A small roller holds up the returning track above a crawler frame. It turns on a fixed shaft that is held at one end only, and this part holds that shaft to the frame's deck.

Datum: the shaft's axis and the track's centre plane. The shaft is 30 mm in diameter and can be held from 54 to 79 mm inboard of the centre plane. The deck is 8 mm thick, its top 12 mm below the axis. A window in it, 124 mm long and centred under the shaft, ends 79 mm inboard, with corners of 16 mm radius there. A removable cap closes over the shaft from above with two M10 screws, 54 mm apart, which reach 13 mm below the axis.

The track's weight is 0.6 kN at the centre plane. The frame twists at every turn, so the window's edge needs support. Wet and muddy; 400 a year.

The load is small: 0.6 kN at 66 mm from the middle of the seat makes 40 N m. Supporting the window's edge matters more, so the saddle is a 25 mm block of S355 that can be welded along it.

Its ears are 150 mm long overall and rest on the deck, 13 mm past each end of the window. An 80 mm wide body dips through the window to 28 mm below the axis. That leaves its inboard face against the window's edge for a long weld, clear of the round corners, and gives depth for M10 threads of 17 mm.

The outline is laser-cut with stock in the seat. The 30 mm half-bore and the threads are then milled from one zero, so they agree with each other. The top stops 0.5 mm below the axis, so the cap grips the shaft before the faces meet.

The model, in CadQuery:

```python
"""Carrier saddle.

The origin is on the shaft's axis, in the saddle's inboard face, 79 mm inboard of the track's centre plane.
Y points up and Z outboard.
"""

import math
import cadquery as cq

STUB_D = 30
CARRIER_RISE = 12
SADDLE_T = 25
SADDLE_LENGTH = 150
CLAMP_LENGTH = 80
SADDLE_DEPTH = 28
CLAMP_GAP = 1
CLAMP_SCREW, CLAMP_SCREW_SPACING, CLAMP_THREAD = 10, 54, 17
COARSE = {8: 1.25, 10: 1.5, 12: 1.75, 16: 2, 20: 2.5}


def tan(degrees):
    return math.tan(math.radians(degrees))


CLAMP_XS = [i * CLAMP_SCREW_SPACING / 2 for i in (-1, 1)]


def both_sides(*half):
    """Corners of an outline that is the same left and right."""
    return [*half, *[(-u, v) for u, v in reversed(half)]]


def tapped(size, depth, origin):
    """What a blind tapped hole takes away under its origin, along -Y: the thread, and the core hole three pitches deeper."""
    pitch = COARSE[size]
    core, floor = round(size - pitch, 1) / 2, -depth - 3 * pitch
    return (
        cq.Workplane("XY", origin=origin)
        .polyline([(0, floor - core / tan(59)), (core, floor), (core, -depth), (size / 2, -depth), (size / 2, 0), (0, 0)])
        .close()
        .revolve(360, (0, 0, 0), (0, 1, 0))
    )


saddle = (
    cq.Workplane("XY")
    .polyline(both_sides((CLAMP_LENGTH / 2, -SADDLE_DEPTH), (CLAMP_LENGTH / 2, -CARRIER_RISE), (SADDLE_LENGTH / 2, -CARRIER_RISE),
                         (SADDLE_LENGTH / 2, -CLAMP_GAP / 2)))
    .close()
    .extrude(SADDLE_T)
)
saddle = saddle.edges("|Z").edges("<Y").fillet(5)
saddle = (
    saddle.edges("|Z")
    .edges(cq.selectors.BoxSelector((-CLAMP_LENGTH / 2 - 1, -CARRIER_RISE - 1, 0), (CLAMP_LENGTH / 2 + 1, -CARRIER_RISE + 1, SADDLE_T)))
    .fillet(4)
)
saddle = saddle.cut(cq.Workplane("XY").circle(STUB_D / 2).extrude(SADDLE_T))
for x in CLAMP_XS:
    saddle = saddle.cut(tapped(CLAMP_SCREW, CLAMP_THREAD, (x, -CLAMP_GAP / 2, SADDLE_T / 2)))

result = saddle
```
